- Job: keep the two hip housings of a child's walking brace in line, passing behind the wearer's back.
- Datum: midway between the hips, at the spigots' height; x sideways, y backward from the hip axis.
- Each housing has a round spigot pointing backward at x = ±157.65 mm. It is 17.3 mm in diameter and runs from y = 43 to 63.
- Each spigot has a 4 mm cross hole along x at y = 52.
- The wearer's sacrum lies at y = 95. A saddle and its pad need 8 mm between it and the front of this part, on a straight stretch at least 100 mm long.
- Loads: 30 N m about the fore-and-aft axis, and 25 N m between the hips about the sideways axis.
- Worn over clothes, with some sweat. Low mass matters.
- 30 a year.

The part carries bending one way and twist the other, so a closed round section suits it. I use a 6061 tube of 20 × 1.2 mm. Its 17.6 mm bore leaves 0.15 mm all round the spigots for adhesive, and a 4 mm hole at each end takes a pin as a second hold.

With a 10 mm radius and 8 mm for saddle and pad, the back run's centre lies at y = 113. Along it, 30 N m gives 30,000 / 314 mm³ = 95 MPa, against a yield of about 240. At 25 N m the back run twists by about 3°, which I accept for the low mass.

The tube is one U with two bends of 40 mm radius, twice its diameter. That leaves 30 mm straight at each end, enough for the 20 mm spigots. It is bent soft over a mandrel, solution treated and quenched, trued, drilled, aged to T6 and anodised against sweat. Ageing alone would leave it soft, with a yield of about 55 MPa.

The model, in FreeCAD:

```python
"""Pelvic tube. The closed section that keeps the two hips in line."""

import math

import FreeCAD as App
import Part
from FreeCAD import Vector

HIP_X = 134
CHEEK_IN = 33
HOUSING_FACE = 14.3
BRIDGE = (33, 37, 10)
BLOCK_BACK = BRIDGE[0] + BRIDGE[2]
TUBE_D = 20
TUBE_WALL = 1.2
TUBE_X = (HOUSING_FACE + CHEEK_IN) / 2
TUBE_BACK = 113
TUBE_BEND = 40
TUBE_PIN_D = 4
TUBE_PIN_Y = BLOCK_BACK + 9


def bore(diameter, start, end):
    """A cylinder between two points, to add or cut."""
    way = end - start
    return Part.makeCylinder(diameter / 2, way.Length, start, way)


def sweep(path, radius):
    """A solid round bar along the path."""
    profile = Part.Wire(Part.makeCircle(radius, Vector(x, BLOCK_BACK, 0), Vector(0, 1, 0)))
    return path.makePipeShell([profile], True, False)


x = HIP_X + TUBE_X
bend_start = TUBE_BACK - TUBE_BEND
bend_x = x - TUBE_BEND
inset = TUBE_BEND * (1 - math.sqrt(0.5))  # from the sharp corner to the middle of the bend

path = Part.Wire([
    Part.LineSegment(Vector(x, BLOCK_BACK, 0), Vector(x, bend_start, 0)).toShape(),
    Part.Arc(
        Vector(x, bend_start, 0),
        Vector(x - inset, TUBE_BACK - inset, 0),
        Vector(bend_x, TUBE_BACK, 0),
    ).toShape(),
    Part.LineSegment(Vector(bend_x, TUBE_BACK, 0), Vector(-bend_x, TUBE_BACK, 0)).toShape(),
    Part.Arc(
        Vector(-bend_x, TUBE_BACK, 0),
        Vector(-x + inset, TUBE_BACK - inset, 0),
        Vector(-x, bend_start, 0),
    ).toShape(),
    Part.LineSegment(Vector(-x, bend_start, 0), Vector(-x, BLOCK_BACK, 0)).toShape(),
])

tube = sweep(path, TUBE_D / 2).cut(sweep(path, TUBE_D / 2 - TUBE_WALL))
tube = tube.cut(bore(TUBE_PIN_D, Vector(x + TUBE_D, TUBE_PIN_Y, 0), Vector(-x - TUBE_D, TUBE_PIN_Y, 0)))

result = tube
Part.show(result)
```
